A desktop printer of about 5 kg stands on four feet, and all four are the same piece.

1. Each foot is screwed under a boss of the metal frame. The boss is 17 mm across, has an M4 thread 13 mm deep, and its face lies 14 mm above the desk.
2. The frame is machined flat over a circle of 20 mm round the thread. Beyond it, struts leave the boss, the lowest of them almost level.
3. One foot may carry 100 N when somebody leans on the machine.
4. No metal may touch the desk.
5. Indoor use at 15 to 30 °C.
6. 400 pieces a year.

The height is fixed at 14 mm, so the free choices are the footprint and how the screw is hidden. The sole is 37 mm across, which spreads 100 N to about 0.1 MPa. A rim 7 mm high carries it, and above that a cone narrows to 20 mm at the top, the size of the machined circle, so the foot stays clear of the struts.

An M4 cap screw comes from below through 8 mm of plastic. Its 4 mm head sits in a recess 6 mm deep and stays 2 mm off the desk.

PETG filament printing suits this solid, lightly loaded shape. The foot is printed upside down: the recess then opens upward and its floor needs no support.

The model, in build123d:

```python
"""Foot."""

from build123d import *

CLEAR = {2.2: 2.6, 2.9: 3.4, 3: 3.4, 4: 4.5, 5: 5.5}  # clearance holes
FOOT_D = 37
FOOT_RIM = 7
FOOT_H = 14
FOOT_TOP = 20
FOOT_SCREW_Z = 6


def outline(plane, corners, radius=0):
    """A polygon on a plane, grown all round by the radius."""
    with BuildSketch(plane, mode=Mode.PRIVATE) as sketch:
        if len(corners) == 1:
            with Locations(*corners):
                Circle(radius)
        elif len(corners) == 2:
            SlotArc(Edge.make_line(*corners), 2 * radius)
        else:
            area = sum(a[0] * b[1] - a[1] * b[0] for a, b in zip(corners, corners[1:] + corners[:1]))
            Polygon(*(corners if area > 0 else corners[::-1]), align=None)
            if radius:
                offset(amount=radius)
    return sketch.sketch


def turned(profile, mode=Mode.ADD):
    """Revolves (radius, z) points about z."""
    return revolve(outline(Plane.XZ, profile), Axis.Z, mode=mode)


r = FOOT_D / 2
with BuildPart() as foot:
    turned([(4.2, 0), (r - 0.5, 0), (r, 0.5), (r, FOOT_RIM), (FOOT_TOP / 2, FOOT_H), (CLEAR[4] / 2, FOOT_H), (CLEAR[4] / 2, FOOT_SCREW_Z), (4.2, FOOT_SCREW_Z)])

result = foot.part
```
